Design the side wall of a welded outdoor robot body, left and right, 400 a year in all. Datum: ground under the body's middle; x along, z up. The outer face is at y 230.

The outline is symmetrical about x = 0, through (326, 108), (382, 164), (382, 228) and (250, 339). A floor is welded along the bottom. Deck and end covers seal on foam, 16 to 21 mm wide, round all other edges.

Interfaces:
- wheel bearing units at x ±250, z 155: 57 mm spigot, four M6 screws on a 70 mm circle, at 0, 90, 180 and 270°
- M4 cover screws at y 219, each end: 86 mm down the upper slope, at z 198 on the nose, 36 mm down the lower slope
- M5 payload screws on top, x ±75 and ±205, y 220
- the deck's seams at x ±227, whose line should run on down the side
- inside, at each wheel, a 4 mm axle plate welded to the wall, from x ±200 to ±320 and z 109.5 to 200.5; a tie across the body joins it to the plate opposite

A wheel pushes up with 660 N, 75 mm outside the wall, and sideways with 460 N at the ground.

This wall, backed by the axle plates, carries the wheels and gives the covers something to seal on. It is laser-cut from 2 mm S235, which welds well, and has seven 24 mm flanges folded inward, one along each edge except the bottom. They stiffen the sheet and hold the foam and the nuts.

The sheet can't carry a wheel alone. The two forces add up to 660 × 0.075 + 460 × 0.155 = 121 N m. Even with 200 mm of wall sharing that above and below the hole, 2 mm would see about 450 MPa, and S235 yields at 235. An axle plate by itself would only pass the moment on to the sheet round it; the tie takes it across the body. So the plates and their ties must both be welded in before the wall is loaded.

The outline is the same fore and aft, so one shape turned half round serves both sides.

At the corners the bends stop 0.3 mm short and the flat parts of the flanges run on until 0.4 to 0.8 mm is left between their inner faces. The small V left there is welded shut. The nut holes, 6 mm for covers and 6.4 mm for the payload, start 3 to 4 mm from the bends, so they are drilled after folding to stay round.

The bearing holes are 58 mm, 0.5 mm clear of the spigot all round, so the sheet doesn't fight the bearing unit's own alignment. Two grooves 0.3 mm deep continue the seam lines without piercing the wall.

The model, in build123d:

```python
"""Side wall. The left wall, with a flange turned in along every edge but the lowest."""

import math
from build123d import *

WHEELBASE = 500
TYRE_D = 310
AXLE_Z = TYRE_D / 2
CLEAR = {3: 3.4, 4: 4.5, 5: 5.5, 6: 6.6, 8: 9}  # ISO 273 medium clearance holes
CLINCH = {4: (5.4, 7.9), 5: (6.4, 8.7)}  # self-clinching nuts: shank, body
RIVET_HOLE = 6
SIDES = (-1, 1)
HALF_W = 230
FLOOR_Z = 108
TOP_Z = 339
RIDGE_X = 250  # where the flat top ends
NOSE_X = 382
NOSE_LOW = 164
SLOPE = 40
CHIN = 45  # lower slope
WALL_T = 2  # sheet; every bend has one thickness of radius inside
FLANGE_W = 24
FLANGE_BACK, FLANGE_MITRE = 0.3, 0.5  # the bends stop short of a corner and the flats run on past it, to within 0.8 of each other; the V is welded shut and dressed, but drawn open
NOSE_TOP = TOP_Z - (NOSE_X - RIDGE_X) * math.tan(math.radians(SLOPE))
KEEL_X = NOSE_X - (NOSE_LOW - FLOOR_Z) / math.tan(math.radians(CHIN))
END_LINE = [(0, TOP_Z), (RIDGE_X, TOP_Z), (NOSE_X, NOSE_TOP), (NOSE_X, NOSE_LOW), (KEEL_X, FLOOR_Z)]
TOP, UPPER, NOSE, LOWER = range(4)  # the faces along END_LINE
SEAM_MARK = (1, 9, 0.3)  # the seam that runs on down the wall from a cover's edge: wide, long, deep; a groove and no slit, so that the wall stays tight
SEAM_X = 227  # between deck and cover
EDGE_SCREW_Y = 219
BUMPER_Z = 198
EDGE_SCREWS = [(UPPER, 86), (NOSE, NOSE_TOP - BUMPER_Z), (LOWER, 36)]  # face, way along it
RAIL = 20
RAIL_Y = HALF_W - RAIL / 2
RAIL_SCREW_X = (-205, -75, 75, 205)
HOUSING_PCD = 70
BELL_BORE = 57  # the bearing unit's spigot passes wall and axle plate, and fits an H7 bore of this size in the drive's housing behind them
WALL_HOLE = BELL_BORE + 1


def outline(corners):
    """A face through corners (u, v) or (u, v, radius)."""
    with BuildSketch(mode=Mode.PRIVATE) as face:
        points = [c[:2] for c in corners]
        turning = sum(a[0] * b[1] - a[1] * b[0] for a, b in zip(points, points[1:] + points[:1]))
        Polygon(*(points if turning > 0 else points[::-1]), align=None)
        for u, v, radius in (c for c in corners if len(c) == 3):
            fillet(face.vertices().sort_by_distance((u, v, 0))[0], radius)
    return face.sketch


def beside(line, way):
    """The line that runs at that distance to the left of a line of points."""
    normals = [Vector(a[1] - b[1], b[0] - a[0]).normalized() for a, b in zip(line, line[1:])]
    mitres = [normals[0], *((a + b) / (1 + a.dot(b)) for a, b in zip(normals, normals[1:])), normals[-1]]
    return [(p[0] + way * m.X, p[1] + way * m.Y) for p, m in zip(line, mitres)]


def folded(line, t):
    """The section of a sheet of thickness t that lies to the left of the line, bent to a radius of t inside."""
    other = beside(line, t)
    left = [(b[0] - a[0]) * (c[1] - b[1]) > (b[1] - a[1]) * (c[0] - b[0]) for a, b, c in zip(line, line[1:], line[2:])]
    near = [(*p, 2 * t if turn else t) for p, turn in zip(line[1:], left)]
    far = [(*p, t if turn else 2 * t) for p, turn in zip(other[1:], left)]
    return outline([line[0], *near, line[-1], other[-1], *far[::-1], other[0]])


def ring(diameter, count=4, first=45):
    """The places on a bolt circle."""
    return [(diameter / 2 * math.cos(a), diameter / 2 * math.sin(a)) for a in (math.radians(first + 360 * k / count) for k in range(count))]


def on_end(face, way, y=0, lift=0):
    """A place on a face of the hull's front end: x runs down the face, z stands out of it."""
    (ax, az), (bx, bz) = END_LINE[face], END_LINE[face + 1]
    along = Vector(bx - ax, 0, bz - az).normalized()
    out = Vector(-along.Z, 0, along.X)
    return Plane(Vector(ax, y, az) + along * way + out * lift, x_dir=along, z_dir=out).location


def edge_screws(lift, sides=SIDES):
    return [on_end(face, way, side * EDGE_SCREW_Y, lift) for side in sides for face, way in EDGE_SCREWS]


HOUSING_SCREWS = ring(HOUSING_PCD, 4, 0)
SEAM_MARKS = [(side * SEAM_X, TOP_Z - 2 * WALL_T - 0.5 - SEAM_MARK[1] / 2) for side in SIDES]

bend = 2 * WALL_T
edge = [(-x, z) for x, z in END_LINE[:0:-1]] + END_LINE[1:]
root = beside(edge, -bend)
foot = KEEL_X - bend / math.sin(math.radians(CHIN))
with BuildPart() as wall:
    with BuildSketch(Plane.XZ.offset(-HALF_W)):
        add(outline([(-foot, FLOOR_Z), *root[1:-1], (foot, FLOOR_Z)]))
        with Locations(*[(side * WHEELBASE / 2, AXLE_Z) for side in SIDES]):
            Circle(WALL_HOLE / 2, mode=Mode.SUBTRACT)
            with Locations(*HOUSING_SCREWS):
                Circle(CLEAR[6] / 2, mode=Mode.SUBTRACT)
    extrude(amount=WALL_T)
    with BuildSketch(Plane.XZ.offset(-HALF_W)):
        with Locations(*SEAM_MARKS):
            Rectangle(*SEAM_MARK[:2])
    extrude(amount=SEAM_MARK[2], mode=Mode.SUBTRACT)
    for a, b in zip(root, root[1:]):
        run = Vector(b[0] - a[0], 0, b[1] - a[1])
        corner = Plane((a[0], HALF_W, a[1]), x_dir=(0, 1, 0), z_dir=run)
        with BuildSketch(corner.offset(FLANGE_BACK)):
            add(folded([(0, 0), (0, bend), (-FLANGE_W, bend)], WALL_T))
        extrude(amount=run.length - 2 * FLANGE_BACK)
        before, after = (-FLANGE_BACK if end in (root[0], root[-1]) else FLANGE_MITRE for end in (a, b))
        with Locations(corner.location * Pos(-FLANGE_W, bend, -before)):
            Box(FLANGE_W - bend - 1, WALL_T, before + run.length + after, align=(Align.MIN, Align.MAX, Align.MIN))
    with Locations(*edge_screws(0, [1]), *[Rot(Z=180) * place for place in edge_screws(0, [-1])]):
        Hole(RIVET_HOLE / 2, WALL_T)
    with Locations(*[(x, RAIL_Y, TOP_Z) for x in RAIL_SCREW_X]):
        Hole(CLINCH[5][0] / 2, WALL_T)

result = wall.part
```
